Needed: a seal between the rear bracket of a servo motor and its encoder cover, 5,000 a year. Positions are from the motor axis, in mm.

- Bracket face: a cross 128.9 across, arms 75.9 wide, floors of radius 62.4. Cover face: 130, 77 and 63. In the middle of the top arm both reach further up: the bracket to 68.9 over a width of 34.9, the cover to 69 over 39.5.
- Opening in both: a cross 122.6 across, arms 53 wide, floors of radius 59.5, inner corners of 2.5; round bosses of radius 7.5 stand into it about the M5 screws.
- M5 cap heads, 8.5 in diameter, pass through at (57, 31) and its three quarter turns.
- M4 screws pass at (-58, 32) and its quarter turns.
- The faces stand 0.4 apart when tight.
- Coolant, oil and chips outside, to IP65. It must stay in place on an upright face while the cover is fitted.

Oil and coolant point to nitrile, and a flat shape with no detail in its thickness is simply cut from sheet. Sheet of 0.5 mm in a 0.4 mm gap is squeezed by a fifth.

The outer edge is 129.2 mm across, between the edges of the two castings, so it neither hangs far out of the seam nor leaves the bracket's edge bare. The middle of the top arm is the exception: there the gasket ends 4.3 mm short of the bracket's edge and leaves a slit 0.4 mm wide, which can hold coolant and fine chips. The slit lies outside the sealing band, which is as wide there as on the other arms. The inner edge follows the opening. That leaves a band 3.3 mm wide along the arms' faces and 3.1 mm on the floors.

The holes for the M5 heads are 8.7 mm. With 0.1 mm of play all round, the gasket hangs on the four heads while the fitter brings up the cover. The narrowest web, beside these holes, is 2.85 mm. The M4 holes are 4.5 mm.

The model, in CadQuery:

```python
"""Cover gasket."""

import cadquery as cq

HALF = 65  # axis to the face of an arm
ARM = 38.5  # half the width of an arm
FLOOR_R = 63
EDGE_R = 1.5
FRAME_SCREW = (57, 31)  # the first of four in a pinwheel
COVER_SCREW = (-58, 32)
CLEAR = {3: 3.4, 4: 4.5, 5: 5.5}
ROOM_HALF, ROOM_ARM, ROOM_R, ROOM_BOSS_R, ROOM_EDGE_R = 61.3, 26.5, 59.5, 7.5, 2.5
COVER_GASKET_T = 0.5
HEAD_POCKET_D = 9


def pinwheel(u, v):
    """A point and its three quarter turns about the axis."""
    return [(u, v), (-v, u), (-u, -v), (v, -u)]


FRAME_HOLES, COVER_HOLES = pinwheel(*FRAME_SCREW), pinwheel(*COVER_SCREW)


def cross(half, arm, floor):
    return (
        cq.Workplane("XY")
        .rect(2 * half, 2 * arm)
        .extrude(COVER_GASKET_T)
        .union(cq.Workplane("XY").rect(2 * arm, 2 * half).extrude(COVER_GASKET_T))
        .union(cq.Workplane("XY").circle(floor).extrude(COVER_GASKET_T))
    )


def pins(points, radius):
    return cq.Workplane("XY").pushPoints(points).circle(radius).extrude(COVER_GASKET_T)


def room():
    """The inside of bracket and cover where they meet."""
    return (
        cross(ROOM_HALF, ROOM_ARM, ROOM_R)
        .cut(pins(FRAME_HOLES, ROOM_BOSS_R))
        .edges("|Z")
        .fillet(ROOM_EDGE_R)
    )


result = (
    cross(HALF - 0.4, ARM - 0.3, FLOOR_R - 0.4)
    .edges("|Z")
    .fillet(EDGE_R)
    .cut(room())
    .cut(pins(FRAME_HOLES, HEAD_POCKET_D / 2 - 0.15))
    .cut(pins(COVER_HOLES, CLEAR[4] / 2))
)
```
